The forearm of our robot needs its long middle piece, 4,000 a year. It connects two metal end pieces whose shoulders stand 250.05 mm apart. Each has a spigot 69.92 mm across and 20 mm long, to be glued in.

Measured from the wrist end:

- A grooved pin, 5 × 8 mm, goes in radially 10 mm from each end. Both lie on one line, because they set the joint axes at the two ends parallel.
- Opposite that line, at 5.3 mm, an M3 button-head screw closes a test hole in the wrist's spigot. It must stay reachable from outside.

The wrist's end piece and the tied-on cable holders are made for an outside of 75 mm. Wires run through the middle.

When the elbow's brake catches, the elbow end bends with up to 320 N m. The load in the gripper can twist the forearm with 20 N m. Splash and dust are normal, and every gram here loads the shoulder.

A straight, light, round piece of constant section is best cut from extruded tube: 6063-T6, 75 mm outside with a 3 mm wall, sawn, faced and anodised.

An extruded bore is not accurate enough for a thin glue line. Both ends are bored to 70 mm for 21 mm, which leaves a wall of 2.5 mm and a glue gap of 0.04 mm all round. Lead-in chamfers keep the glue from being scraped off.

The bored end is the weak section. It bears 320,000 / 9,990 mm³ = 32 MPa, and perhaps three times that beside the pin hole, against a yield near 215. The glue bears about 320,000 / (π × 35² × 20) = 4 MPa. The twist adds little.

Both pin holes are drilled in one line. Opposite, the M3 screw gets a 3.4 mm hole and a 6 mm flat seat, sunk 0.5 mm so that its head bears evenly on the round skin.

CAD program (build123d, mm):

```python
"""Forearm tube."""

from build123d import *

FOREARM = 392.25
CLEAR = {2: 2.4, 3: 3.4, 4: 4.5, 5: 5.5, 6: 6.6}
LEAD, EDGE = 0.5, 0.3  # lead-in chamfer, broken edge
LAND_H = 0.6
PIN_HEAD_H = 2.2
PIN_LIFT, PIN_CLEAR = 0.4, 0.7  # released, the head stands off the housing and off the brake ring
SPRING_FITTED = 7  # the pin's spring, with the brake released
LINING_T, LINING_FRICTION, SHIM_T = 0.5, 0.35, 0.5
NOSE_L = 5.5
HUB_H = 6
DISC_T = 1
MAGNET_T = 1.5
READER_H = 0.9
READER_GAP = (2.6, 0.5)
PLATE_T, BOARD_LIFT, BOARD_T = 2, 3, 1.6
CARRIER_T, CARRIER_BENDS = 0.8, (2, 1.6)  # the motor seal's drawn carrier: inner radii at its flange and at its floor
LOW_STANDOFF = 18
SCREW_SPOT = 6
PRELOAD_H = 1
STRETCH, BAND_SQUEEZE = 1, 0.11  # rubber rings are made smaller across than their seats, and the bands of fixed seams wider


class Flange:
    """Sizes of a twist-in connection: hexagon screws in keyholes, which an open-ended spanner 4 thick reaches through a gap round the flange's waist."""

    def __init__(self, **sizes):
        self.__dict__.update(sizes)
        s = self
        s.land = s.rim_t + LAND_H
        s.flange_t = s.pilot_h + s.land
        s.link_grip = s.link_screw - s.washer_t - s.flange_t


class Module(Flange):
    """Sizes of a joint module. Z is its axis, with the output toward -Z and the cap toward +Z; the side port looks along +X."""

    def __init__(self, **sizes):
        super().__init__(**sizes)
        s = self
        s.r, s.port_r = s.d / 2, s.port_d / 2
        s.face_z, s.back_z, s.land_z = -s.out - s.pilot_h, -s.out + s.rim_t, -s.out + s.land
        s.end_z = s.land_z + s.spanner_gap
        s.cover_z = s.back_z + s.cover_w
        s.ring_z, s.brim_z = s.gear_z + s.spline_h, s.gear_z + s.gear_h
        s.seat_z = s.brim_z + CARRIER_T
        s.cam_z, s.collar_z = s.ring_z + 1, s.brim_z - CARRIER_BENDS[0]
        s.stack_z = s.seat_z + 0.5 + s.winding
        s.wall_z = s.stack_z + s.stack + s.winding + 1
        s.shaft_d, s.bearing_d, s.bearing_w = s.bearing_size
        s.floor_z = s.gear_z - s.bearing_w - PRELOAD_H
        s.pocket_z = s.floor_z - EDGE - s.front_seal[1]
        s.foot_z = s.pocket_z + 0.5
        s.nut_z = s.face_z - s.axle_boss
        s.tip_z = s.nut_z - s.axle_nut[1] - s.axle_pitch
        s.boss_z = s.wall_z + s.bearing_w + s.wall / 2
        s.clip_z = s.boss_z + 0.6
        s.star_z = s.clip_z + s.clip_t + s.thrust_t + LINING_T
        s.spring_z = s.star_z + s.star_t + LINING_T + s.thrust_t
        s.top_clip_z = s.spring_z + s.spring_h + SHIM_T
        s.slip = round(LINING_FRICTION * s.spring_force * (s.lining_d + s.shaft_d) / 2000, 2)  # N m, on both linings together
        s.hub_z = s.top_clip_z + s.clip_t + 0.3
        s.disc_z = s.hub_z + HUB_H
        s.board_z = s.disc_z + DISC_T + READER_GAP[0] + READER_H
        s.magnet_z = s.board_z - READER_H - READER_GAP[1] - MAGNET_T
        s.plate_z = s.board_z - BOARD_LIFT - PLATE_T
        s.post_z = s.plate_z - LOW_STANDOFF
        s.well_z = s.board_z + BOARD_T + s.top_standoff + s.cap_wall
        s.stroke = s.star_t + 1
        s.nose_z = s.plate_z + PLATE_T - NOSE_L
        s.guide_z = s.star_z - PIN_CLEAR - PIN_HEAD_H - PIN_LIFT
        s.pin_bore, s.pin_spot = s.pin_guide + SPRING_FITTED, s.pin_head + 1
        s.cam_seat_z = s.gear_z + 1 + s.cam_m
        s.out_seat_z = s.ring_z + s.out_grip - s.out_screw
        s.mouth = Pos(s.port, 0, 0) * Rot(0, 90, 0)  # the side port's seam, Z outward
        s.seam = Pos(0, 0, -s.out)  # the output's seam


M4_LINK = dict(m=4, link_af=7, link_head=2.8, washer_d=8, washer_t=0.8, keyhole=8.6, spanner_gap=5.2, link_torque=4)
M3_LINK = dict(m=3, link_af=5.5, link_head=2, washer_d=6, washer_t=0.5, keyhole=6.8, spanner_gap=4.7, link_torque=1)
SMALL = Module(
    name="Small", d=75, port_d=74, out=47.65, port=47, shoulder_z=-37.7, blend=(3.5, 26),
    rim_z=26.8, rim_slope=20, cap_top=57, cap_edge=9, cap_taper=1.6, cap_wall=2, cap_rib=14,
    flange_d=74.6, rim_t=1.5, cover_w=3, port_screw=(180, 4.2),
    # the connection between modules: eight M3 in twist-in slots
    **M3_LINK, links=8, link_circle=63, link_screw=10, twist=10, pilot_d=71.6, pilot_h=1.5, waist_d=53.4, neck_d=72, guide_d=2, guide_l=6,
    # hat-type strain wave gear of size 14 with its crossed roller bearing
    size=14, gear_d=70, gear_z=-38.3, gear_h=23.5, brim=2.4, spline_d=50, spline_h=6, cup_d=35.8, race_d=57,
    bolts=8, out_bolts=8, bolt_phase=0, fixed_circle=64, out_circle=44, fixed_screw=25, out_screw=16, out_grip=4.5, grease_r=16,
    cam_m=2, cam_circle=21, cam_screw=8, cam_bore=16.5,
    # lip seals on the output flange, on the shaft's collar and on its front end; the last two as (outside, width)
    seal_d=55, seal_w=5, collar_d=25, motor_seal=(32, 4), front_seal=(21, 3),
    # housing, motor and shaft
    wall=3, bulkhead=6, port_depth=32, post_r=29, pin_r=27.5, stator_d=48, stator_bore=28, stack=13, winding=3, rotor_bore=17,
    bearing="6802", bearing_size=(15, 24, 5), race_split=17.9, shaft_bore=12, flats=14,
    # the axle, its nut as (across flats, height) and the bush in its mouth as (bore, length, flange)
    axle_d=11, axle_bore=7, axle_m=10, axle_pitch=0.75, axle_boss=3, axle_nut=(13, 2.5), bush=(6, 6, 11), grommet_d=8, bundle=2.3,
    # brake, encoders and board
    clip_t=1, groove_d=14.3, shim_d=21, thrust_t=1, lining_d=24, star_t=1.5, lobe_root=6, lobe_fillet=5,
    pin_d=4, pin_head=8, pin_guide=13, pin_rib=7, pin_boss=None, solenoid=(10, 14), solenoid_force=(0.44, 0.9),  # N, warm: at the start of its stroke, and holding
    pin_spring=dict(wire=0.25, outer=3.6, active_coils=10, free_length=11.5),  # 0.21 N engaged, 0.48 N released
    spring_d=20, spring_t=0.3, spring_h=1.5, spring_force=50,
    hub_d=27, disc_d=38, magnet_d=29, pole_w=1.28, reader="iC-MU", top_standoff=10, board_d=66, notch_r=28, tab_head=(8, 1.6),
    rated=10, peak=28, torque_constant=0.08, motor_amps=2.4, cover_finish="#c9c9c9 plastic",
    grams=dict(flexspline=40, spline=40, generator=30, outer=140, inner=150, stator=125, rotor=37, solenoid=8))
FOREARM_ROOT = Flange(name="Forearm", **M4_LINK, links=8, link_circle=67, link_screw=16, twist=11, pilot_d=78, pilot_h=4, rim_t=1.5, waist_d=55.4, guide_d=2, guide_l=10)
TUBE_WALL = 2.5
TUBE_STOCK = 0.5
SPIGOT = 20
ELBOW_MOUTH = 68
ELBOW_D = 82
TUBE_SCREW_Z = 15
TUBE_SCREW_SINK = 0.5
TUBE_PIN_D, TUBE_PIN_L = 5, 8  # one at each collar sets the axes parallel, and backs up the glue


class Collar:
    """A tube's end piece: a twist-in flange, a groove for the screw heads under a rubber band, and a flare down to the tube."""

    def __init__(self, joint, d, tube_d, band, flare, web, pin_angle=0):
        self.joint, self.d, self.tube_d, self.band, self.flare, self.web = joint, d, tube_d, band, flare, web
        self.length = joint.rim_t + band + flare
        self.pin = Rot(0, 0, pin_angle) * Pos(tube_d / 2, 0, self.length + SPIGOT / 2) * Rot(0, 90, 0)  # on the tube's skin, Z outward


ELBOW_COLLAR = Collar(FOREARM_ROOT, d=ELBOW_D, tube_d=75, band=7, flare=9, web=7)
WRIST_COLLAR = Collar(SMALL, d=75, tube_d=75, band=6.2, flare=2, web=3.5, pin_angle=180)
BAND_T = 1.5
FOREARM_TUBE = FOREARM - ELBOW_MOUTH - SMALL.port - ELBOW_COLLAR.length - WRIST_COLLAR.length


def half_section(*points):
    """The section of a round piece, from (radius, z) corners; a third number chamfers that corner."""
    corners = []
    for before, here, after in zip(points[-1:] + points[:-1], points, points[1:] + points[:1]):
        at = Vector(*here[:2])
        corners += [at + (Vector(*other[:2]) - at).normalized() * here[2] for other in (before, after)] if len(here) > 2 else [at]
    return Face(Wire.make_polygon([(c.X, 0, c.Y) for c in corners]))


def turned(*points):
    with BuildPart() as piece:
        revolve(half_section(*points), Axis.Z)
    return piece.part


def ring(bore, d, z, height):
    return turned((bore / 2, z), (d / 2, z), (d / 2, z + height), (bore / 2, z + height))


def side_seat(angle, r, z):
    """The spot face of a screw in a round wall, Z outward."""
    return Rot(0, 0, angle) * Pos(r, 0, z) * Rot(0, 90, 0)


def spot_faced(d, depth):
    return turned((0, 5), (SCREW_SPOT / 2, 5), (SCREW_SPOT / 2, 0), (d / 2, 0), (d / 2, -depth), (0, -depth))


TUBE_SCREW_SEAT = side_seat(0, WRIST_COLLAR.tube_d / 2 - TUBE_SCREW_SINK, TUBE_SCREW_Z)


def band(c):
    width = round(c.band / (1 - BAND_SQUEEZE), 1)
    return ring(c.d - 2 * BAND_T - STRETCH, c.d + 0.4, c.joint.rim_t + (c.band - width) / 2, width)


def tube(d, length):
    """An extruded tube, bored at both ends for the collars' spigots; the holes of their pins lie in one line."""
    r, seat, raw, deep = d / 2, d / 2 - TUBE_WALL, d / 2 - TUBE_WALL - TUBE_STOCK, SPIGOT + 1
    with BuildPart() as piece:
        revolve(half_section((seat, 0, LEAD), (r, 0), (r, length), (seat, length, LEAD), (seat, length - deep), (raw, length - deep - TUBE_STOCK),
                             (raw, deep + TUBE_STOCK), (seat, deep)), Axis.Z)
        with Locations(*[side_seat(0, r, z) for z in (SPIGOT / 2, length - SPIGOT / 2)]):
            Hole(TUBE_PIN_D / 2, TUBE_PIN_L)
    return piece.part


with BuildPart() as piece:
    add(tube(WRIST_COLLAR.tube_d, FOREARM_TUBE), rotation=(0, 0, 180))
    with Locations(Pos(0, 0, -WRIST_COLLAR.length) * TUBE_SCREW_SEAT):
        add(spot_faced(CLEAR[3], TUBE_WALL), mode=Mode.SUBTRACT)

result = piece.part
```
